I need the rotor body for a light 6.5 inch wheel motor. Zero is the tyre's middle, plus is outward; sizes in mm.

A steel motor ring, 115 across, is pressed in from the rear and sits from -19.5 to 8.5. The front bearing, 37 x 9, sits at -0.5 to 8.5; its outer ring turns under up to 1.2 kN. Beyond it a magnet cup 28 across has its floor at 20.3. The stator also enters from the rear. Its coils reach 12.2, up to 49 from the axis, and it has a 45 hollow round the bearing up to 7.5. The rear cover has its face at -23.5, a 116 spigot with a 1.5 O-ring round it, and six M4 screws on a 126 circle.

A solid rubber tyre, 170 across and 47 wide, is moulded on and must not creep sideways under 300 N. Peak torque is 16 N m. Expect hosing. 5,000 a year.

Everything enters from the rear, so the outer face never has to open. Hub and face become one cup, with no front joint to seal, and the seats for motor ring and bearing are bored in one chucking.

Die-cast A380 gives the thin shape: 2.9 mm round the ring, 2.8 mm in the dished face and 3 mm over the magnet cup. The bearing's boss is 43 mm across and fits the stator's hollow with about 1 mm to spare. The face stays more than 2 mm clear of the coils. Three raised spokes run from the boss into the dish.

Outside, the rubber lies in a channel 120.8 mm across at its floor, between a 144 mm lip and a 134 mm rear flange, which hold it sideways. The channel is an undercut and needs two side jaws. The rear flange is 6 mm thick and tapped M4. Its six holes run through into the channel, where the rubber would fill their threads, so M4 set screws, 6 mm long, shut them while the tyre is moulded. They sit flush with the rear face and leave 6 mm of clean thread for the cover's screws. They get no primer, so that they come away from the cured rubber.

The part in build123d (millimetres):

```python
"""W5 hub."""

import math
from types import SimpleNamespace as Sizes
from build123d import *

RING_PRESS = 0.045
LEAD_IN = 0.5
DRAFT = 1.5  # degrees, die castings
CAST_R = 1.5  # inside corners of castings
SPIGOT_T = 2.5
RING_STOP, MAGNET_STOP = 0.5, 1  # shoulders for the flux ring and for the magnets
PILOT_STEP, PILOT_L = 0.5, 3.7  # the rear cover's pilot is so much wider than the flux ring's seat, a side
REAR_SCREWS_OUT, FLANGE_T = 5, 6  # the rear screws from the hub's bore, and a tapped flange
CORD_DEPTH = 1.2
CORD_WIDTH = 2
M4 = Sizes(d=4, pitch=0.7, drill=3.3, clear=4.5, bore=8, sink=9.2, thread=11, depth=13.5)
MEDIUM = Sizes(name="Medium", poles=30, slots=27, stator_r=51.5, slot_r=30, bore_r=26.5, tooth=4.6, magnet_t=2.5, ring_r=57.5, tab=0)
SMALL = Sizes(name="Small", poles=20, slots=18, stator_r=38.5, slot_r=22, bore_r=18.5, tooth=4.8, magnet_t=2.5, ring_r=42, tab=30)
AIR_GAP, RING_OVER = 0.5, 1
LIGHT = Sizes(name="Small", bearing="deep groove ball bearing 61904-2RS, 20 x 37 x 9", d=20, outer=37, tight=0.018, width=9, race=25.6, seal=26, shim=28,
              collar=27, seat=24, end=19, flats=17, key_w=6, key_h=6, key_depth=3.5, clip_d=22.9, clip_t=1.2, groove_w=1.3, hub_r=17.5, wall=3.5, boss_r=21.5)
SEAL_T, SEAL_GAP, SEAL_LIP = 4, 0.5, 1.5
SHIM_T = 0.5  # picked from 0.3 to 0.7 at assembly, for 0.1 of end play at most
CLIP_LAND = 2.2  # beyond the circlip's groove
SHOULDER_W, RELIEF = 2, 1  # a pocket's floor bears on the outer ring only
CUP = Sizes(r=14, t=1, l=8.3, floor=11.3)  # floor: beyond the axle's end


def core(name, frame, shaft, stack, seat, bearing, tail, key, turns, wire, through=False):
    """A motor, z = 0 at the middle of its stack. seat, bearing: where the carrier's and the front bearing's seats begin.

    key: its form and length. turns: on each tooth. wire: strands in hand, and their diameter; with the enamel they take 78% of the coil's room at most.
    """
    leads = -stack / 2 - 5
    rear = -bearing if through else leads - 6
    boss = rear - shaft.width - SEAL_GAP - SEAL_T - SEAL_LIP
    clip = stack / 2 + 3 if through else bearing - CLIP_LAND - shaft.groove_w
    return Sizes(name=name, frame=frame, shaft=shaft, stack=stack, seat=seat, bearing=bearing, key=key, turns=turns, wire=wire, leads=leads, rear=rear,
                 shoulder=rear + SHIM_T, boss=boss, end=boss - tail, clip=clip, nose=bearing + shaft.width + 0.5, through=through)


MEDIUM_CORE = core("Medium", MEDIUM, LIGHT, stack=26, seat=-12, bearing=5, tail=26, key=("AB", 12), turns=15, wire=(4, 0.6))
LONG_CORE = core("Long", MEDIUM, LIGHT, stack=40, seat=-12, bearing=19, tail=28, key=("A", 25), turns=15, wire=(4, 0.6))
SMALL_CORE = core("Small", SMALL, LIGHT, stack=34, seat=-13, bearing=29, tail=24, key=("A", 25), turns=16, wire=(3, 0.63), through=True)
W4 = Sizes(name="W4", core=MEDIUM_CORE, shift=8, r=103, face=27, rear=27, seat=69, screws=6,
           x=471, y=-121, swing=7, clock=21, rated=6, peak=18, rpm=205, load=150, kg=3.75)
W5 = Sizes(name="W5", core=MEDIUM_CORE, shift=-5.5, r=85, face=20, rear=23.5, seat=60.4, screws=6,
           x=612, y=-194, swing=-4, clock=84, rated=5.5, peak=16, rpm=260, load=120, kg=2.95)
W6 = Sizes(name="W6", core=LONG_CORE, shift=0, r=82.5, face=28, rear=28, seat=75, screws=6,
           x=755, y=-277, swing=6, clock=46, rated=10, peak=30, rpm=360, load=200, kg=4.85)
W7 = Sizes(name="W7", core=SMALL_CORE, shift=0, r=64, face=24, rear=24, seat=51, screws=6,
           x=892, y=-344, swing=-7, clock=2, rated=5, peak=15, rpm=370, load=150, kg=3.0)
DISH = Sizes(r=72, lip=23, lip_r=66, low=(58, 17), high=(22, 19), cap_r=17.5, cap=24.5, cap_h=1.3, wall=2.8, spokes=3, spoke_w=12, star_r=21, blend=10, flank=40,
             channel=[(69, W5.face), (W5.seat, 14, 3), (W5.seat, FLANGE_T + 0.7 - W5.rear, 0.8), (67, FLANGE_T - W5.rear), (67, -W5.rear)])


def rear_cover(w, r):
    """The cover on the axle's side: a dome that clears the Hall board, and a ribbed boss."""
    c, s, edge = w.core, w.core.shaft, 4
    mouth, top = -c.rear - w.shift - w.rear, -c.boss - w.shift - w.rear
    roof, spigot, boss_r = max(mouth + 2, 0.5), c.frame.ring_r + PILOT_STEP, s.boss_r
    deck = roof + s.wall
    dome = [(spigot, edge, 1), (spigot - 2, deck, 2)] if deck > edge else []
    boss = [(boss_r + 0.5, deck, CAST_R), (boss_r, top - 3, 2)] if top > deck else []  # W4's cover is flat, its boss lies inside
    return Sizes(wheel=w, r=r, spigot=spigot, mouth=mouth, top=top, closed=False, screws=w.screws, screw_r=spigot + REAR_SCREWS_OUT, head=edge, sunk=None, relief=None,
                 outside=[(r - LEAD_IN, edge), *dome, *boss, (s.seal / 2 + 2, top)],
                 ceiling=[(boss_r + (roof - mouth) * 0.05, roof, 0.8), (spigot - SPIGOT_T - 1.5, roof, CAST_R)],
                 ribs=(w.screws, 3, [(boss_r - 2, deck - 1), (boss_r - 2, top - 3.5), (spigot - 8, deck - 1)]) if top > deck else None)


def front_cover(w, r, outside, ceiling, screw_r, head, sunk, relief=None, spigot=None, screws=None):
    """The closed cover, with gussets round its bearing boss."""
    c, s = w.core, w.core.shaft
    mouth, top, boss_r = c.bearing + w.shift - w.face, outside[-1][1], s.boss_r
    roof = top - s.wall
    foot = max(mouth + 4, c.stack / 2 + w.shift - w.face + 8)
    return Sizes(wheel=w, r=r, spigot=spigot or c.frame.ring_r - RING_STOP, mouth=mouth, top=top, closed=True, screws=screws or w.screws,
                 screw_r=screw_r, head=head, sunk=sunk, relief=relief, outside=outside,
                 ceiling=[(boss_r + (roof - mouth) * math.tan(math.radians(DRAFT)), roof, CAST_R), *[(x, roof - drop, 2) for x, drop in ceiling]],
                 ribs=(6, 3, [(boss_r - 1, roof + 1), (boss_r - 1, foot), (c.frame.stator_r - 13, roof + 1)]))


W4.front = front_cover(W4, 71, [(70.5, 3.8), (56.5, 3.8, 2), (50.5, 15, 2)], [(48.3, 0), (54, 10)], screw_r=62.5, head=3.8, sunk="cone")
W6.front = front_cover(W6, 77, [(76.5, 2.5), (69, 7.3, 30), (50, 16, 6)], [(49, 0), (53.8, 2.5)], screw_r=69.5, head=2.5, sunk="bore", relief=(60.3, 64.3, 5.5, 3))
W4.back, W5.back, W6.back = rear_cover(W4, W4.front.r), rear_cover(W5, DISH.r), rear_cover(W6, W6.front.r)
W7.front = W7.back = Sizes(
    wheel=W7, r=53.3, spigot=SMALL.ring_r, mouth=4, top=20, closed=False, screws=W7.screws, screw_r=47, head=3, sunk=None, relief=None,
    outside=[(52.8, 3), (42.6, 3, 0.8), (37.5, 12, 0.8), (21.3, 12, 0.8), (21, 15.5, 0.8), (19.5, 15.8), (14.5, 20)],
    ceiling=[(22.1, 9, CAST_R), (35.7, 9, 2), (38.8, 3, 2)],
    ribs=(6, 4.6, [(20, 11), (20, 13.2), (38, 13.2), (43.9, 2.5), (42, 2), (36.5, 11)]))


def outline(points, plane=Plane.XZ):
    """A closed outline; a third number rounds that corner."""
    with BuildSketch(plane) as sketch:
        Polygon(*[p[:2] for p in points], align=None)
        for u, v, radius in (p for p in points if len(p) == 3):
            fillet(sketch.vertices().sort_by_distance((u, v, 0))[0], radius)
    return sketch.sketch


def flux_lines(c):
    """Section of the flux ring from its rear end; the magnets stop against the shoulder at its front."""
    f, half = c.frame, c.stack / 2 + RING_OVER
    r0, r1 = f.stator_r + AIR_GAP + f.magnet_t, f.ring_r + RING_PRESS
    lip = r0 - MAGNET_STOP
    return Sizes(mouth=[(r0 + 0.3, -half), (r0, 0.3 - half)], stop=[(r0, c.stack / 2), (lip, c.stack / 2)], lip=[(lip, half - 0.3), (lip + 0.3, half)],
                 outside=[(r1 - 0.3, half), (r1, half - 0.3), (r1, 0.3 - half), (r1 - 0.3, -half)])


def mouth(r, z, way):
    """From a hub's face into its bore: the O-ring's recess and a lead-in."""
    floor = z + way * CORD_DEPTH
    return [(r + CORD_WIDTH, z), (r + CORD_WIDTH, floor), (r + 0.2, floor), (r, floor + way * 0.3)]


def hub_bore(w):
    """From the rear face to the shoulder that the flux ring is pressed against. W7's hub is of steel, and is its own flux ring."""
    r, stop = w.core.frame.ring_r, w.shift + w.core.stack / 2 + RING_OVER
    pilot = mouth(w.back.spigot, -w.rear, 1)
    if w is W7:
        shoulder = flux_lines(w.core).stop
        return pilot + [(r, -stop), (shoulder[0][0], -stop), *shoulder]
    return pilot + [(w.back.spigot, PILOT_L - w.rear), (r, PILOT_L + 2 * PILOT_STEP - w.rear), (r, stop), (r - RING_STOP, stop)]


def bores(shaft, start, closed, top):
    """The steps of a bearing boss, as (radius, floor), from its mouth at start."""
    if closed:
        floor = start + shaft.width
        return [(shaft.outer / 2 - shaft.tight, floor), (shaft.outer / 2 - SHOULDER_W, floor + RELIEF), (CUP.r, floor + 0.5 + CUP.floor)]
    return [(shaft.outer / 2 - shaft.tight, top - SEAL_LIP - SEAL_T - SEAL_GAP), (shaft.seal / 2, top - SEAL_LIP), (shaft.seal / 2 - 2, top)]


def stepped(steps, start):
    """The turned line of such steps, each with a lead-in."""
    line = []
    for r, floor in steps:
        line += [(r + 0.3, start), (r, start + 0.3), (r, floor)]
        start = floor
    return line


def crown_of(steps, top):
    """The cored room behind the shield cup, which keeps the wall even."""
    floor = steps[-1][1]
    roof = max(top - 3, floor + 0.9)
    return [(CUP.r - 1.5, floor), (CUP.r - 1.8, roof, 0.6), (0, roof), (0, top)]


def cup_hub_lines():
    """W5's hub and outer face are one cup."""
    w, s, t = W5, LIGHT, DISH.wall
    start, boss_r = w.core.bearing + w.shift, s.boss_r
    steps = bores(s, start, True, DISH.cap)
    bore = hub_bore(w)
    ledge = MEDIUM.ring_r - 2 * RING_STOP
    return Sizes(bore=[*bore[:-1], (ledge, bore[-1][1])], start=start, steps=steps, pocket=stepped(steps, start), crown=crown_of(steps, DISH.cap),
                 hollow=[(ledge - 0.2, DISH.low[1] - t, 2), (boss_r + 0.6, DISH.high[1] - t, CAST_R), (boss_r, start)],
                 face=[(DISH.cap_r - 1, DISH.cap, 1), (DISH.cap_r, DISH.cap - DISH.cap_h), DISH.high, (*DISH.low, 5),
                       (DISH.lip_r, DISH.lip, 1), (DISH.r - LEAD_IN, DISH.lip)],
                 edge=[(DISH.r, DISH.lip - LEAD_IN), (DISH.r, w.face)])


def cup_hub_casting(section):
    """Three spokes with sloping flanks blend into the boss, and run out into the dish."""
    (r0, z0), (r1, z1), top = DISH.high, DISH.low, DISH.cap - DISH.cap_h - 0.2
    with BuildPart() as star:
        with BuildSketch(Plane.XY.offset(top)) as plan:
            Circle(DISH.star_r)
            with PolarLocations(0, DISH.spokes):
                Rectangle(DISH.lip_r, DISH.spoke_w, align=(Align.MIN, Align.CENTER))
            fillet(plan.vertices().sort_by_distance((0, 0, 0))[:2 * DISH.spokes], DISH.blend)
        extrude(amount=z1 - 1 - top)
        draft(star.faces().filter_by(Plane.XY, reverse=True), Plane.XY.offset(top), DISH.flank)
        revolve(outline([(DISH.cap_r - 1, top - 0.1), (DISH.star_r + 3, top - 0.1), (r1 + 1, z1 - 0.6), (r0 - 2, z0 - 0.6)], Plane.YZ), Axis.Z, mode=Mode.INTERSECT)
    with BuildPart() as part:
        revolve(outline(section, Plane.YZ), Axis.Z)
        add(star.part)
    return part.part


lines = cup_hub_lines()
with BuildPart() as part:
    add(cup_hub_casting(lines.bore + lines.hollow + lines.pocket + lines.crown + lines.face + lines.edge + DISH.channel))
    with Locations((0, 0, -W5.rear)), PolarLocations(W5.back.screw_r, W5.back.screws):  # M4x6 set screws shut these while the tyre is moulded
        Cylinder(M4.d / 2, 2 * M4.thread, mode=Mode.SUBTRACT)

result = part.part
```
